- Closes a rubber collar round a coolant hose and ties it to a post with one M4 screw.
- Datum: the hose's axis, z up, y towards the screw.
- Rubber surface under the band: a half circle of 13.24 mm radius on the far side, then flats at z = -13.24 and 13.24 on the screw's side. The rubber is 18 mm wide.
- The screw stands upright at y = 15, with an 8 mm head on top and the post below.
- Round the screw is a steel sleeve 6 mm in diameter and 25.48 mm long; the band must close on it.
- Hose side load: up to 410 N at proof pressure.
- Indoor air, some condensation.
- 2,000 a year.

One U-shaped strip does it: round the back of the rubber, then two flat arms to the screw. Both ends meet the same screw, so there is a single fastener to undo.

The strip is 304, 0.76 mm thick and 5 mm wide. When the hose pulls away from the post, two arms share 410 N: 410 / (2 x 3.8 mm²) = 54 MPa.

As formed, the arms are 26.48 mm apart inside. The sleeve is 25.48 mm long, so the screw draws them 1 mm together, which squeezes the rubber, and then they stop on metal. Each arm ends in a 10 mm eye, wider than the screw's head, with a 4.5 mm hole.

The blank is laser-cut flat with both holes in it, then bent over a mandrel of about 12.3 mm radius, some 13° past the half turn, so that it springs back to 13.24 mm radius with its arms parallel. The first bends set the exact mandrel and angle. The holes lie on the straight arms, more than 12 mm from the bend, and stay round.

The model, in CadQuery:

```python
"""Collar band."""

import cadquery as cq

CUSHION_R = 14
CUSHION_W = 18
BAND_T = 0.76
BAND_W = 5
EYE_D = 10
SCREW_HOLE = 4.5
COLLAR_SCREW, LUG_END = 15, 21
COLLAR_EYES = [(0, COLLAR_SCREW)]


def collar_block(inset):
    """A solid disc with a square lug, inset from the cushion's outside."""
    r = CUSHION_R - inset
    return (
        cq.Workplane("YZ")
        .moveTo(0, r)
        .lineTo(LUG_END, r)
        .lineTo(LUG_END, -r)
        .lineTo(0, -r)
        .threePointArc((-r, 0), (0, r))
        .close()
        .extrude(CUSHION_W / 2, both=True)
    )


def band_room(eyes, core):
    """The room of a strip with round eyes that lies on that core."""
    discs = (
        cq.Workplane("XY")
        .pushPoints(eyes)
        .circle(EYE_D / 2)
        .extrude(2 * CUSHION_R, both=True)
    )
    return (
        cq.Workplane("XY")
        .rect(BAND_W, 2 * eyes[-1][1] + SCREW_HOLE)
        .extrude(2 * CUSHION_R, both=True)
        .union(discs)
        .cut(core)
    )


block = collar_block(0)
eyes = COLLAR_EYES
core = collar_block(BAND_T)

screw_holes = (
    cq.Workplane("XY")
    .pushPoints(eyes)
    .circle(SCREW_HOLE / 2)
    .extrude(2 * CUSHION_R, both=True)
)

result = block.intersect(band_room(eyes, core)).cut(screw_holes)
```
